This is the base of a drone's autopilot case, stuck down on flat foam; with the origin at the centre of its underside and the front at -y, it carries a 37.2 mm square, 1.2 mm thick circuit board with its lower face at 3 mm, and a 40 mm square cover with 1.1 mm walls rests on it. The board has 2 mm holes 16.1 mm from both centrelines at three corners, with 1.4 mm pilots in the cover above them, but a socket blocks the front corner at -x. A USB receptacle, 8.9 × 3.2 mm, stands on the board at x = 8.2 in the front wall; below it the cover has a notch 11.3 mm wide, up to 5.25 mm, which this part must close. Yearly need: 200.

Posts, sunk screw heads and an upright tongue in so small a part suit sintered PA12, which needs no tool. It is painted afterwards.

The plate is 40 mm square and 1.2 mm thick, which leaves 1.8 mm under the board for solder joints. Three posts, 5.1 mm across, hold the board at 3 mm and clear the cover's walls by 0.25 mm. The 1.7 mm screws come up through them. Their heads sink 1.5 mm, deeper than the plate itself, so the recess runs into the post and 1.5 mm of nylon remains above it. The underside stays flat for the foam.

The fourth corner gets a plain 4 mm post, so the board can't tip when a plug is pushed in there.

In front a tongue 10.9 mm wide rises to 5.05 mm and fills the cover's notch with 0.2 mm to spare all round. Its top is hollowed to clear the receptacle by 0.35 mm, and by almost 0.2 mm at its corners.

CAD program (build123d, mm):

```python
"""Autopilot floor."""

from build123d import *

BOARD_T = 1.2
PILOT_W = 40
PILOT_WALL = 1.1
PILOT_FLOOR = 1.2
PILOT_BOARD_Z = 3
PILOT_SCREW = 16.1
CLEAR_17 = 2
HEAD_17 = (3.6, 1.5)
USB_X = 8.2
USB = (8.9, 7.3, 3.2)
USB_PLAY, USB_TONGUE_W, USB_TONGUE_H = 0.35, 10.9, 0.85  # a tongue of the floor closes the cover under the receptacle
UP = (Align.CENTER, Align.CENTER, Align.MIN)
PILOT_POST, *PILOT_SCREWS = [(x, y) for y in (-PILOT_SCREW, PILOT_SCREW) for x in (-PILOT_SCREW, PILOT_SCREW)]  # no screw under the receiver's port
PILOT_TOP = PILOT_BOARD_Z + BOARD_T


def case_floor(width, wall, thickness, board_z, screws):
    """The floor of a small case, with a post under its board at each screw and the screw heads sunk."""
    with BuildPart() as floor:
        with BuildSketch():
            RectangleRounded(width, width, 2)
        extrude(amount=thickness)
        with Locations(*screws):
            Cylinder(width / 2 - wall - abs(screws[0][0]) - 0.25, board_z, align=UP)
            Cylinder(HEAD_17[0] / 2, HEAD_17[1], align=UP, mode=Mode.SUBTRACT)
            Hole(CLEAR_17 / 2)
    return floor.part


def usb_window():
    """The opening round the USB receptacle, on the case's front."""
    with BuildSketch(Plane.XZ.offset(PILOT_W / 2)) as window:
        with Locations((USB_X, PILOT_TOP + USB[2] / 2)):
            SlotOverall(USB[0] + 2 * USB_PLAY, USB[2] + 2 * USB_PLAY)
    return window.sketch


plate, window = case_floor(PILOT_W, PILOT_WALL, PILOT_FLOOR, PILOT_BOARD_Z, PILOT_SCREWS), usb_window()
with BuildPart() as floor:
    add(plate)
    with Locations(PILOT_POST):
        Cylinder(2, PILOT_BOARD_Z, align=UP)
    with Locations((USB_X, -PILOT_W / 2)):
        Box(USB_TONGUE_W, PILOT_WALL, PILOT_TOP + USB_TONGUE_H, align=(Align.CENTER, Align.MIN, Align.MIN))
    extrude(window, -PILOT_WALL, mode=Mode.SUBTRACT)

result = floor.part
```
